- Closes one end of a preheating tunnel's lift-off cover, above the boards that pass through, to keep the hot air in.
- Datum: the boards' underside, and the tunnel's middle plane.
- The cover is folded from 1.5 mm stainless sheet. Its outside stands 297 mm to each side from height 95 to 165, then slopes in to 257 at height 203, where it is flat. Its folds have an outer radius of 3 mm.
- Inside, a ceiling at 142 carries a loose insulating board, from 143 to 163, which must not slide out.
- Boards 1.6 mm thick carry parts up to 90 mm tall. The rails that hold them reach height 90, and one of them shifts sideways under the cover.
- At the entry the next plate stands 6.5 mm from the cover's end.
- Air up to about 200 °C with flux vapour; no load but handling.
- 240 a year, two for each cover.

This is a flat curtain, so laser cutting is all it needs. I make it of 1.5 mm stainless 304 like the cover, to which it is welded: bare, it stands both flux vapour and 200 °C.

The outline is the cover's own, 594 mm wide with sloped upper corners and 3 mm radii at the folds. The plate therefore lies flush on the cover's end and leaves no edge standing out when someone lifts it off. At the entry it takes 1.5 of the 6.5 mm.

The lower edge is the real choice. I put it at height 120, straight across. A board with 90 mm parts reaches 91.6, so 28 mm stay free, and the rails pass 30 mm below. The plate still hangs 22 mm under the ceiling and holds back the hottest air, which gathers there.

It also covers the open end of the insulation between 143 and 163, so the loose board needs no fixing of its own.

The model, in build123d:

```python
"""Tunnel end. z = 0 is the foot of the cover, 95 mm above the boards' underside."""

from build123d import *

THIN = 1.5
BEAM_TOP = 95
COVER_HALF = 297
TUNNEL_WALL = 165
TUNNEL_TOP = 203
TUNNEL_CHAMFER = 40


def polygon(points):
    """A sketch through (x, y) or (x, y, corner radius)."""
    corners = [p[:2] for p in points]
    if sum(a[0] * b[1] - a[1] * b[0] for a, b in zip(corners, corners[1:] + corners[:1])) < 0:
        corners.reverse()
    with BuildSketch() as outline:
        Polygon(*corners, align=None)
        for x, y, r in (p for p in points if len(p) == 3):
            fillet(outline.vertices().sort_by_distance((x, y, 0))[0], r)
    return outline.sketch


def prism(plane, points, thickness, mode=Mode.ADD):
    extrude(plane * polygon(points), thickness, mode=mode)


TUNNEL_PATH = [(COVER_HALF, 0), (COVER_HALF, TUNNEL_WALL - BEAM_TOP), (COVER_HALF - TUNNEL_CHAMFER, TUNNEL_TOP - BEAM_TOP)]
TUNNEL_PATH += [(-y, w) for y, w in TUNNEL_PATH[::-1]]

with BuildPart() as plate:
    prism(Plane.YZ.offset(-THIN / 2), [(COVER_HALF, 25), *[(*p, 3) for p in TUNNEL_PATH[1:-1]], (-COVER_HALF, 25)], THIN)

result = plate.part
```
